A thin steel strap holds a camera down on a carriage. Each of its two ends needs an eye for the cross bar that the tensioning stud pulls on. Yearly need: 40.

From the cross bar's axis:
- Bar: 10 mm across, 54 mm long, tapped M6 across its middle. It slides in from the side and may be welded.
- Stud: M6, leaving the bar straight away from the strap.
- Strap: stainless, 0.8 mm thick and 52 mm wide, with two 3 mm rivets 15 mm from the axis and 17 mm either side of the middle.
- Pull: 500 N, in line with the stud.
- It lies beside a painted case, in damp air.

The strap's own 0.8 mm is too thin to curl: the pull runs about 6 mm beside the metal and would unroll it. A separate leaf of 1.5 mm stainless 304, as wide as the strap, takes that bend. At most it sees 500 N x 5.85 mm = 2.9 N m on 17.1 mm³ between the rivet holes, or 171 MPa, below the yield of about 205.

The leaf curls 250° round the bar at 5.1 mm inside radius, so the bar slides in with 0.1 mm all round. A weld from the curl's end to the bar then stops it from opening.

Above the axis 21 mm of flat takes the two 3.2 mm rivet holes. The stud's 6.6 mm hole is drilled after curling, which keeps it round and in line with the bar's thread.

CAD program (FreeCAD, mm):

```python
"""Strap eye. About the barrel's axis; y points out, z up along the strap."""

from math import cos, radians, sin
import FreeCAD as App
import Part
from FreeCAD import Vector

CLEAR = {3: 3.4, 4: 4.5, 5: 5.5, 6: 6.6}  # clearance holes
STRAP_W = 52
EYE_T = 1.5
EYE_TOP = 43
EYE_CURL = 250
EYE_R = 5.1
BARREL_DOWN = 64
RIVET_X = 17
RIVET_DOWN = 49
RIVET_HOLE = 3.2
SIDES = (-1, 1)


r, leaf = EYE_R, BARREL_DOWN - EYE_TOP
x0 = -STRAP_W / 2
at = lambda radius, a: Vector(x0, -radius * cos(radians(a)), -radius * sin(radians(a)))

inner = Part.Arc(at(r, 0), at(r, EYE_CURL / 2), at(r, EYE_CURL)).toShape()
tip = Part.LineSegment(at(r, EYE_CURL), at(r + EYE_T, EYE_CURL)).toShape()
outer = Part.Arc(at(r + EYE_T, EYE_CURL), at(r + EYE_T, EYE_CURL / 2), at(r + EYE_T, 0)).toShape()
strap = Part.makePolygon([
    Vector(x0, -r - EYE_T, 0),
    Vector(x0, -r - EYE_T, leaf),
    Vector(x0, -r, leaf),
    Vector(x0, -r, 0),
])
profile = Part.Wire([inner, tip, outer] + strap.Edges)
eye = Part.Face(profile).extrude(Vector(STRAP_W, 0, 0))

holes = [
    Part.makeCylinder(RIVET_HOLE / 2, 3, Vector(k * RIVET_X, -r + 1, BARREL_DOWN - RIVET_DOWN), Vector(0, -1, 0))
    for k in SIDES
]
holes.append(Part.makeCylinder(CLEAR[6] / 2, r + 2, Vector(0, 0, -r - 2)))

result = eye.cut(holes).removeSplitter()
Part.show(result)
```
